Each side lamp of a small robot is held and fed by two of these parts, soldered into 1 mm holes in a 1.6 mm circuit board. One shape must serve both places. Heights are from the board's top, distances from the hole's middle. In the first place the lamp's end contact, a 3 mm round face, has its centre 3.5 mm to the side, 0.5 mm ahead and 4.3 mm up. In the second, the plain collar of the 9.5 mm brass cap runs past the hole from 2.5 to 7 mm ahead, with its axis 5.15 mm to the side and 5.3 to 5.9 mm up. The lamp weighs 1.8 g, draws 0.3 A and rests with its cap's end on the board. A beginner solders it with a plain iron, and the globe may get a 1 N knock. With two side lamps per robot, 8,000 are needed a year.

A simple angle of wire reaches both places: a post in the hole, and a level arm that lies across the contact or along the shell. I bend it from 0.8 mm phosphor bronze, which is stronger than soft copper wire, and tin it so that a plain iron wets it.

The arm's height is the compromise between the two places. At 5.2 mm it crosses the contact 0.9 mm above its centre, still on the 3 mm face, and meets the shell close to its widest line.

The arm is 5.5 mm long with a 2 mm bend. Its straight part starts 2 mm from the post, just where the contact's face begins, and ends 0.5 mm past the far side. Along the collar about 3 mm of it can be soldered.

The post passes through the board and stands 1.2 mm out below for its joint.

The model, in CadQuery:

```python
"""Lamp stay."""

import cadquery as cq

BOARD_T = 1.6
LEAD_END = -BOARD_T - 1.2  # leads are clipped 1.2 under the board
WIRE_D, WIRE_R = 0.8, 2
STAY_H = 5.2
STAY_ARM = 5.5

# XZ workplane: local x is X, local y is Z
path = (
    cq.Workplane("XZ")
    .moveTo(0, LEAD_END)
    .lineTo(0, STAY_H - WIRE_R)
    .radiusArc((WIRE_R, STAY_H), WIRE_R)
    .lineTo(STAY_ARM, STAY_H)
)

result = (
    cq.Workplane("XY", origin=(0, 0, LEAD_END))
    .circle(WIRE_D / 2)
    .sweep(path)
)
```
